- In a screw terminal, this part pulls the wire against a fixed brass bar. 200,000 are needed a year, ten per transformer.
- Datum: the bar's rear face, where it meets the screw's axis.
- The bar is 4.4 mm wide and 1 mm thick. Toward the wire entry, it widens to a 9.9 mm head from 1.45 mm off the axis.
- An M3 × 0.5 screw comes from the front, and its tip bears on the bar. Turning it draws this part forward.
- Wires up to 4 mm², 2.3 mm thick if solid, arrive along the bar through a throat 4.4 mm wide that spans 0 to 3.5 mm behind the datum. They must not get in on the wrong side of the clamp.
- The plastic cell around it is at least 8.8 mm wide and runs from 5 mm behind to 8.8 mm in front. On the entry side, a 4.6 mm wide notch runs back to 7.6 mm.
- Tightening: 0.5 Nm, repeated yearly, giving about 1.2 kN.

The clamping force should run in a closed metal loop, so that the plastic cell carries none of it. A frame folded from 1.5 mm DC01 strip does this.

**Thread.** One sheet would give only three turns of M3. The strip's ends therefore lap in front of the bar and are tapped together, for 3 mm of thread.

**Opening.** It is 5.6 mm wide inside, which passes the 4.4 mm bar. The 5.5 mm depth holds the bar, 3.5 mm for the wire and 1 mm to spare.

**Side walls.** They stop 1.25 mm past the screw's axis and so run 0.2 mm under the bar's head, which keeps the cage in its cell. There they carry 1,200 / (2 × 1.5 × 4.75) = 84 MPa in tension on average.

**Guard.** A 4 mm wide tongue bends back from the floor and reaches 3.8 mm from its clamping face. With the cage fully forward it covers the 3.5 mm throat, so no wire slips in behind.

**Finish.** The steel is folded and tapped soft, then case-hardened against thread wear, zinc plated and baked.

CAD program (build123d, mm):

```python
"""Cage. Rising clamp: a folded strip whose lapped ends are tapped M3. The origin is on its floor, and the wire comes from above."""

from build123d import *

SCREW_D = 3
CAGE_W = 5.6
CAGE_H = 5.5
CAGE_L = 7
CAGE_T = 1.5
CAGE_R = 0.75
CAGE_LAP = 0.05
INNER_FLAP, OUTER_FLAP = 2.3, 3.4  # how far the strip's ends reach past the screw
GUARD_W, GUARD_L, CAGE_STEP = 4, 3.8, CAGE_L / 2 - CAGE_R - CAGE_T


def front(depth):
    """The plane square to the screw's axis, that far in front of the floor's clamping face."""
    return Plane.XZ.offset(depth)


def outline(corners):
    """A face through corners, rounded where they have a radius."""
    with BuildSketch() as sketch:
        Polygon(*[c[:2] for c in corners], align=None)
        for x, y, *radius in corners:
            if radius:
                fillet(sketch.vertices().sort_by_distance((x, y, 0))[0], radius[0])
    return sketch.sketch


x, t, r, lap, end = CAGE_W / 2, CAGE_T, CAGE_R, CAGE_H + CAGE_T + CAGE_LAP, CAGE_L / 2
with BuildPart() as cage:
    with BuildSketch():
        add(outline([(-INNER_FLAP, -CAGE_H), (-INNER_FLAP, -CAGE_H - t), (x + t, -CAGE_H - t, r + t), (x + t, t, r + t), (-x - t, t, r + t),
                     (-x - t, -lap - t, r + t), (OUTER_FLAP, -lap - t), (OUTER_FLAP, -lap), (-x, -lap, r), (-x, 0, r), (x, 0, r), (x, -CAGE_H, r)]))
    extrude(amount=end, both=True)
    with Locations((0, r - CAGE_H, CAGE_STEP)):  # the walls run under the bar's head
        Box(2 * CAGE_W, 2 * CAGE_H, end, align=(Align.CENTER, Align.MIN, Align.MIN), mode=Mode.SUBTRACT)
    with BuildSketch(Plane.YZ):  # the guard shuts the entry behind the floor as the cage rises
        add(outline([(0, 0), (t, 0), (t, end - t, r), (GUARD_L, end - t), (GUARD_L, end), (0, end, r + t)]))
    extrude(amount=GUARD_W / 2, both=True)
    with BuildSketch(front(CAGE_H)):
        Circle(SCREW_D / 2)
    extrude(amount=3 * t, mode=Mode.SUBTRACT)

result = cage.part
```
